Hidden under a kettle's lid, this ring guides the lid into the neck and keeps it there while the kettle is tipped. Heights are from the underside of the ring's flange.

- Lid: its folded edge grips a flat flange, 0.5 mm thick and 84.4 mm in outside diameter.
- Neck: a bore of 79.4 mm, straight from 3 mm below the datum. Rivet heads stand into the bore from 17 mm below.
- The complete lid weighs 86 g. It must stay on upside down and wet, and come off with less than 10 N.
- It must enter easily, without jamming, and fit necks that are made by hand.
- Steam passes between ring and bore.
- Steam and boiling drinking water; lead-free.
- Needed: 400 a year, without press tools.

Holding by a close fit would need rounder necks than handwork gives, so the ring is loose and carries springs. It is 78.9 mm across, 0.5 mm under the bore. It is parallel only near the top, then tapers to about 73 mm, which leads it in. It ends 16 mm down, above the rivet heads.

Three tongues, 5 mm wide between 5 mm slots, stand about 0.24 mm beyond the bore. At 11 mm from its root each presses with about 3 N. With friction of 0.25 they hold 2.3 N against a weight of 0.84 N. Their tips turn inward to enter.

Pushed fully to one side, a tongue bends about 0.49 mm and reaches some 330 MPa. Hard brass just bears that; half-hard copper yields at 180 MPa. So the ring is spun from C260 brass, which hardens it, then slotted on a mill. That leaves the tongues on the taper, about 2.3 mm inside the bore where they should press, so they are bent out to the drawn shape before the ring is tinned all over. Once the lid is seamed on, they are set to their own neck.

The model, in CadQuery:

```python
"""Lid skirt."""

import math

import cadquery as cq

NECK_T = 0.8
LID_T = 0.8
SKIRT_T = 0.5
NECK_D = 81
LID_D = 86.5
SKIRT_H, SKIRT_LAND, SKIRT_PLAY = 16.5, 5, 0.5  # parallel only at the top; the play is on the diameter
SKIRT_TAPER, SKIRT_R = 3, 1.5  # drawn in toward its foot, so that it cannot wedge
TONGUES, TONGUE_W, TONGUE_L, TONGUE_SLOT = 3, 5, 13, 5  # springs cut in the skirt, which keep the lid on in pouring
TONGUE_PRESS, TONGUE_LEAD = 0.25, 1.5  # how far they stand beyond the bore, and their tips are turned in
SKIRT_D, SKIRT_FLANGE_R = NECK_D - 2 * NECK_T - SKIRT_PLAY, LID_D / 2 - LID_T - SKIRT_T / 2


def skirt_line(knee=SKIRT_LAND, out=0, taper=SKIRT_TAPER):
    """Up the lid's skirt or one of its tongues: the turned-in foot, the taper, the knee, the flange."""
    r, foot = (SKIRT_D - SKIRT_T) / 2, 1.5 * SKIRT_T - SKIRT_H
    return [(r + out - taper - SKIRT_R, foot), (r + out - taper, foot), (r + out, SKIRT_T - knee),
            (r, SKIRT_T / 2), (SKIRT_FLANGE_R, SKIRT_T / 2)]


def revolved(line):
    """A sheet of the skirt's thickness about the line, its corners rounded, turned about Z."""
    points = [cq.Vector(x, z) for x, z in line]
    ways = [(b - a).normalized() for a, b in zip(points, points[1:])]
    sides = [cq.Vector(-w.y, w.x) * (SKIRT_T / 2) for w in ways]

    # the ends of the straight runs, each with its step to the sheet's face
    ends = [(points[0], sides[0])]
    for i, corner in enumerate(points[1:-1]):
        setback = SKIRT_R * math.tan(ways[i].getAngle(ways[i + 1]) / 2)
        ends.append((corner - ways[i] * setback, sides[i]))
        ends.append((corner + ways[i + 1] * setback, sides[i + 1]))
    ends.append((points[-1], sides[-1]))

    inner = [p + s for p, s in ends]
    outer = [p - s for p, s in reversed(ends)]
    profile = cq.Workplane("XZ").moveTo(inner[0].x, inner[0].y)
    for face in (inner, outer):
        if face is outer:
            profile = profile.lineTo(face[0].x, face[0].y)
        profile = profile.lineTo(face[1].x, face[1].y)
        for start, end in zip(face[2::2], face[3::2]):
            profile = profile.tangentArcPoint((start.x, start.y), relative=False).lineTo(end.x, end.y)
    return profile.close().revolve(360, (0, 0, 0), (0, 1, 0))


tongues = revolved(skirt_line(TONGUE_L, SKIRT_PLAY / 2 + TONGUE_PRESS, TONGUE_LEAD)).intersect(
    cq.Workplane("XY")
    .polarArray(SKIRT_D / 2, 0, 360, TONGUES)
    .box(SKIRT_H, TONGUE_W, 2 * SKIRT_H)
)
skirt = (
    revolved(skirt_line())
    .cut(
        cq.Workplane("XY", origin=(0, 0, -SKIRT_R - SKIRT_H / 2))
        .polarArray(SKIRT_D / 2, 0, 360, TONGUES)
        .box(SKIRT_H, TONGUE_W + 2 * TONGUE_SLOT, SKIRT_H)
    )
    .union(tongues)
)

result = skirt
```
